The lower run of a robot's track belt has no road wheels. It slides along a rail on the side plate, and that rail is the part to design. The datum is the row of threads in the plate.

- Threads: nine M4, 44 mm apart.
- Plate: flat from 10 mm below the row to 6 mm above it. Higher up, pockets take most of its face.
- Belt: 76 mm wide, beginning 1 mm from the plate. Its nylon-faced teeth run 11.3 mm below the row.
- Strap feet of the battery hang down to 12 mm above the row.
- Wheels, 155.5 mm across, stand at both ends. Their axes are 64 mm above the row and 254 mm either side of its middle.
- Load: up to 170 N, at worst on one stair edge under the belt's middle, 39 mm from the plate.
- Low friction against the nylon facing.
- Water, grit, heat and frost.
- 800 a year.

The rail is of acetal, which slides well on a nylon facing and takes up little water; PA6 would swell too far in the wet. At 800 a year an injection mould replaces long milling.

The rail is 22 mm high and 50 mm wide, so it supports the belt past its middle. It is a row of 17 cells, open away from the plate, with a 3 mm floor. The top and bottom walls, 1.8 mm at the mouth, thicken to 2.8 at the floor by draft. The ribs between the cells slant.

A 170 N stair load at 39 mm gives 6.6 N m. Most of the plate is pocketed above the row, so the heel is only 6 mm up and the pull about 1,100 N, shared by the nearest screws. A bare M4 button head bears on just 16 mm² round its slot: 69 MPa if one screw took it all, more than acetal's yield of about 65. Washers of 12 mm therefore lie under all nine heads, which brings that down to 13 MPa. Each screw sits in the middle of a cell, where its washer has room and a driver reaches it.

Plastic shrinks and swells, so only the middle screw has a round hole. The other eight have slots with 1.5 mm each way, or 0.85% at the outermost. PA6 grows by over 2% from dry to soaked, 3.5 mm there, and would jam on the screws. Acetal needs about 0.6% for a soaking and 50 °C of warming, or 1.1 mm. The draft lifts the running face by 0.5 mm at the free edge.

CAD program (CadQuery, mm):

```python
"""Belt rail."""

import math
import cadquery as cq

CLEAR = {2: 2.4, 2.5: 2.9, 3: 3.4, 4: 4.5, 5: 5.5, 6: 6.6}  # ISO 273 clearance holes
DRAFT = 0.6
RAIL_Y = (67, 441)
RAIL_H = 22
RAIL_W = 50
RAIL_CELLS = 17
RAIL_SCREWS = range(-176, 177, 44)
RAIL_FLOAT = 3  # the middle screw locates a rail; the others lie in slots, as the acetal shrinks and swells
WALL = 3


def outline(points, radius):
    return cq.Sketch().polygon([*points, points[0]]).vertices().fillet(radius).reset()


length = RAIL_Y[1] - RAIL_Y[0]
height = RAIL_H
width = RAIL_W
cells = RAIL_CELLS
screws = [0]
screw = 4  # with a 12 mm washer under each head
floor = WALL
floating = [x for x in RAIL_SCREWS if x]

pitch, wall = length / cells, 1.8
a, b, lean = pitch / 2 - wall * 0.6, height / 2 - wall - width * math.tan(math.radians(DRAFT)), height / 5


def cell(z):
    draft = (width - z) * math.tan(math.radians(DRAFT))
    u, v = a - draft * math.hypot(b, lean) / b, b - draft
    points = [(along * u + up * v * lean / b, up * v) for along, up in ((-1, -1), (1, -1), (1, 1), (-1, 1))]
    return outline(points, 1.5 - draft).moved(cq.Location((0, 0, z)))


pocket = cq.Workplane("XY").placeSketch(cell(floor), cell(width)).loft(ruled=True, combine=False).val()

end, slant = length / 2 + wall * 0.8, lean * height / 2 / b
profile = outline(
    [(-end - slant, -height / 2), (end - slant, -height / 2), (end + slant, height / 2), (-end + slant, height / 2)],
    2.5,
)

support = (
    cq.Workplane("XY")
    .placeSketch(profile)
    .extrude(width, taper=DRAFT)
    .rarray(pitch, 1, cells, 1)
    .cutEach(lambda loc: pocket.moved(loc))
)

screw_holes = (
    cq.Workplane("XY")
    .pushPoints([(x, 0) for x in screws])
    .circle(CLEAR[screw] / 2)
    .extrude(floor)
)
screw_slots = (
    cq.Workplane("XY")
    .pushPoints([(x, 0) for x in floating])
    .slot2D(CLEAR[screw] + RAIL_FLOAT, CLEAR[screw])
    .extrude(floor)
)

result = support.cut(screw_holes).cut(screw_slots)
```
